A hinge pin for the wrist of a toy robot arm, fitted by a child without tools.

All distances are from the joint's middle plane. A fixed horn fills the middle to 6.5 mm each side, and two side plates with their bosses run from 6.65 to 13.5 mm on each side. All three have 5.2 mm bores. The plates swing 98° about the horn, slowly, dry and indoors.

The pin goes in from the left and must not pass through. On the right a cap closes it. The cap has a 9 mm head that sits against the plate, and a hexagonal peg 2.65 mm across its corners and 3 mm long, made to be pressed into a 2.4 mm hole.

The wrist's cylinder loads the horn with up to 53 N across the pin. Annual quantity is 100,000.

Dry turning in plastic bores, with a pressed cap at one end, points to acetal: it slides well and grips the peg without cracking. It is moulded rather than turned, because head and hole then come in one shot.

The shank is 5 mm, 0.2 mm under the bores, and 27 mm long, which is the width over both plates. A head of 9 × 2.2 mm stops it on the left.

A hole from the right takes the cap. It is 2.4 mm and straight for the last 2.9 mm, where the peg's corners crush into it. I carry it on, slightly tapered, to 8 mm from the head, so that the wall there stays between 1.3 and 1.55 mm and doesn't sink. Left solid, the 8 mm next to the head would be 5 mm thick, over three times that wall, and would sink or hold voids. So a second slide cores them through the head, with a hole that narrows from 2 to 1.8 mm and ends 6.5 mm past the head's underside; this leaves a wall of 1.5 to 1.6 mm round it, and a web of 1.5 mm between the two holes.

Bending is worst in the middle of the horn: about 26.5 N × 6.8 mm on the hollow section gives 15 MPa, well below acetal's yield near 60. The mould parts along the axis, and a slide at each end draws its hole.

The model, in FreeCAD:

```python
"""Wrist pin, along x from its head's underside, which lies 13.5 mm left of the joint's middle plane; x points right."""

import FreeCAD as App
import Part
from FreeCAD import Vector

PEG_LENGTH = 2.9
WRIST_PIN = 5
CARRIER_OUT = 13.5


def spun(profile):
    """A solid of revolution about x through (radius, place along the axis)."""
    points = [Vector(s, r, 0) for r, s in profile]
    face = Part.Face(Part.makePolygon(points + points[:1]))
    return face.revolve(Vector(0, 0, 0), Vector(1, 0, 0), 360)


d = WRIST_PIN
length = 2 * CARRIER_OUT
head = 9
high = 2.2

bore = d / 2 - 1.3
pin = spun([(0, -high), (head / 2 - 0.6, -high), (head / 2, 0.6 - high), (head / 2, 0), (d / 2, 0), (d / 2, length - 0.4), (d / 2 - 0.3, length), (0, length)])
web = 8
pin = pin.cut(spun([(0, web), (bore - 0.25, web), (bore, length - PEG_LENGTH), (bore, length - 0.2), (bore + 0.2, length), (0, length)]))
# cored through the head as well, up to a web of 1.5 mm, so that the shank doesn't sink there
pin = pin.cut(spun([(0, -high), (1, -high), (0.9, web - 1.5), (0, web - 1.5)]))

result = pin
Part.show(result)
```
